Nine front doors on each cabinet need a link that stops them at 105°, before their concealed hinges run out of travel at 110°. That is 5400 links a year.

Both ends work on shoulder screws with vertical axes; the shoulders are 8 mm in diameter and 3.4 high, the heads 13 across. With the door shut, and measured from the hinge pin, the door's screw lies 130 mm along the door and 5.5 back. The frame's screw lies 213 along and 45 back. 

The widest door ends 984 mm from its pin. Someone leaning on that edge with 100 N, with the door fully open, pulls the link at a lever of 87 mm: 100 x 984 / 87 = 1130 N.

It moves by hand, indoors, without lubrication. One link should fit all doors.

The distance between the two screws grows from 91.9 mm with the door shut to 296.4 at 105°. A flat strip with a round hole at one end and a long slot covers that range, and the slot's far end is the stop. At the near end the slot runs 4 mm further than needed, so the stay never keeps a door from shutting.

It is 3 mm mild steel, laser-cut and zinc plated, with nothing to fold. That thickness turns freely under the 3.4 mm shoulders, and the hole and slot, 8.3 mm wide, have 0.3 mm of play.

The strip is 17 mm wide, which leaves 4.35 mm on each side of the slot: 1130 / (2 x 4.35 x 3) = 43 MPa with the widest door. Behind the slot's end there is 8.5 mm of metal, as the screw bears there. The ends are fully rounded, so no corner meets a hand or a wire.

The part in CadQuery (millimetres):

```python
"""Door stay. The end of its slot stops the open door, and spares the hinges: 100 N on the widest door's edge pull it with 1100 N.

The stay lies along x, with its underside at z = 0 and the centre of its round hole, for the door's screw, at the origin.
PIVOT (the hinge pin), STAY_PIVOT (the door's screw, door shut) and STAY_POST (the frame's screw) are measured from the frame's front left corner: x to the right, y to the back."""

from math import cos, hypot, radians, sin
import cadquery as cq

GRID_LINE = 30
PIVOT = (12, -15)
FRONT_SWING = 105
STAY_T = 3
STAY_W = 17
STAY_PIN = 8
STAY_PLAY = 0.3
STAY_PIVOT = (142, -9.5)
STAY_POST = (225, GRID_LINE)


def stay_span(swing):
    """From a stay's screw on the door, opened by an angle, to its screw on the frame."""
    x, y = STAY_PIVOT[0] - PIVOT[0], STAY_PIVOT[1] - PIVOT[1]
    c, s = cos(radians(swing)), sin(radians(swing))
    return STAY_POST[0] - PIVOT[0] - (x * c + y * s), STAY_POST[1] - PIVOT[1] - (y * c - x * s)


shut, opened = (round(hypot(*stay_span(swing)), 1) for swing in (0, FRONT_SWING))
half, slot = STAY_W / 2, (STAY_PIN + STAY_PLAY) / 2
slot_start, slot_end = shut - STAY_PIN, opened + STAY_PIN / 2

stay = (
    cq.Workplane("XY")
    .center(slot_end / 2, 0)
    .slot2D(slot_end + 2 * half, STAY_W)
    .extrude(STAY_T)
)
cuts = (
    cq.Workplane("XY")
    .circle(slot)
    .extrude(STAY_T)
    .pushPoints([((slot_start + slot_end) / 2, 0)])
    .slot2D(slot_end - slot_start, 2 * slot)
    .extrude(STAY_T)
)

result = stay.cut(cuts)
```
